Two successive 3:1 steps in a flat gearbox use the same loose gear. With four trains in each robot that makes eight, or 80,000 a year.

Set z 0 at the gear's back. It spins on a fixed 1.5 mm steel pin between plastic bosses at z −0.15 and z 7.15. A 10-tooth pinion drives it from 10 mm away: module 0.5, 20°, profile shift +0.25, covering at least z 0 to 1.2. It drives a 30-tooth wheel, also 10 mm away and module 0.5, shift −0.25. That wheel begins at z 1.6 and is 1.2 or 2.2 mm wide. The flat wheels of neighbouring steps overlap, with 0.4 mm between their faces.

The first of the two turns at up to 3,000 rpm, greased. If the robot's wheel is held, the second pushes the next gear with about 11 N.

The gear needs 30 teeth in and 10 out, made as one piece so that nothing can slip between them. I mould it in acetal, which runs on a steel pin and against its own kind with grease.

The 30-tooth wheel is only 1.2 mm thick, because the steps are stacked closely. At stall it sees 11 × 2.5 / 7.5 = 3.7 N, about 22 MPa. The 10-tooth part reaches z 4 and so covers the widest mating wheel. There, 11 N over 2.2 mm gives about 36 MPa.

A thin disc on a short bore leans. The bore has 0.15 mm of play, which over 4 mm would let the tooth tips move about 0.3 mm, most of the gap to the next wheel. A plain hub, 3.4 mm across and 3 mm long, lengthens the bore to 7 mm and cuts that to about 0.17 mm. Each gear can also slide 0.15 mm either way between its bosses. If two neighbours slide toward each other, only 0.1 mm of the gap is left, and their rims can still brush. Straight teeth don't push them that way, and greased acetal bears a light rub.

The gate feeds a well 0.4 mm deep in the back, so its scar can't rub.

CAD program (build123d, mm):

```python
"""Compound gear."""

from math import acos, cos, degrees, pi, radians, sin, tan
from build123d import *

DRAFT = 1
MODULE = 0.5
PRESSURE_ANGLE = 20
SHIFT = 0.25
BACKLASH = 0.1
PINION_TEETH = 10
WHEEL_TEETH = 30
FAST_W = 1.2
THIRD_W = 2.2
GEAR_GAP = 0.4
COMPOUND_L = FAST_W + THIRD_W + 1.5 * GEAR_GAP
COMPOUND_HUB_D, COMPOUND_HUB_L = 3.4, 3  # lengthens the bore, so that the thin wheel rocks less
GATE_R, GATE_WELL_D, GATE_WELL_DEPTH = 4.6, 2.4, 0.4  # the gate's scar lies sunk in the gear's back, clear of the neighbouring wheel's teeth, which sweep across the well
PIN_BORE = 1.65
LEAD_IN = 0.3
Z = Vector(0, 0, 1)
ON_BASE = (Align.CENTER, Align.CENTER, Align.MIN)


def polar(length, angle):
    return Vector(length * cos(radians(angle)), length * sin(radians(angle)))


def level(z):
    return Plane.XY.offset(z)


def posts(places, d, z0, z1, mode=Mode.ADD, draft=DRAFT):
    """Round bosses, or cored holes, d across at z0 and narrowing toward z1."""
    with BuildSketch(level(z0)) as sketch:
        with Locations(*places):
            Circle(d / 2)
    return extrude(sketch.sketch, abs(z1 - z0), dir=Z * (z1 - z0), taper=draft, mode=mode)


def gear_sketch(teeth, shift, module=MODULE, tip_d=None):
    """Involute teeth with round roots, the first on the x axis."""
    pitch_r, pressure = module * teeth / 2, radians(PRESSURE_ANGLE)
    base_r, tip_r = pitch_r * cos(pressure), pitch_r + module * (1 + shift)
    foot_r, root_r = tip_r - 2 * module, tip_r - 2.25 * module
    tip_r = tip_d / 2 if tip_d else tip_r
    thickness = module * (pi / 2 + 2 * shift * tan(pressure)) - BACKLASH / 2

    def half_angle(r):
        a = acos(min(base_r / r, 1))
        return degrees(thickness / 2 / pitch_r + tan(pressure) - pressure - tan(a) + a)

    start = max(base_r, foot_r)
    radii = [start + (tip_r - start) * f for f in (0, 0.15, 0.4, 0.7, 1)]
    with BuildSketch() as sketch:
        with BuildLine():
            for k in range(teeth):
                middle, step = 360 * k / teeth, 360 / teeth
                for flank in (-1, 1):
                    Spline(*(polar(r, middle + flank * half_angle(r)) for r in radii))
                    if foot_r < start:
                        Line(*(polar(r, middle + flank * half_angle(r)) for r in (foot_r, start)))
                ThreePointArc(*(polar(tip_r, middle + f * half_angle(tip_r)) for f in (-1, 0, 1)))
                ThreePointArc(polar(foot_r, middle + half_angle(foot_r)), polar(root_r, middle + step / 2), polar(foot_r, middle + step - half_angle(foot_r)))
        make_face()
    return sketch.sketch


def gear_bore(d, z0, z1):
    with Locations((0, 0, z0)):
        Cylinder(d / 2, z1 - z0, align=ON_BASE, mode=Mode.SUBTRACT)
        Cone(d / 2 + LEAD_IN, d / 2, LEAD_IN, align=ON_BASE, mode=Mode.SUBTRACT)


width = FAST_W
length = COMPOUND_L
pinion_module = MODULE
hub = COMPOUND_HUB_L

with BuildPart() as part:
    extrude(gear_sketch(WHEEL_TEETH, -SHIFT), width)
    extrude(gear_sketch(PINION_TEETH, SHIFT, pinion_module), length)
    if hub:
        posts([(0, 0)], COMPOUND_HUB_D, length, length + hub)
    posts([(GATE_R, 0)], GATE_WELL_D, 0, GATE_WELL_DEPTH, Mode.SUBTRACT, draft=30)
    gear_bore(PIN_BORE, 0, length + hub)

result = part.part
```
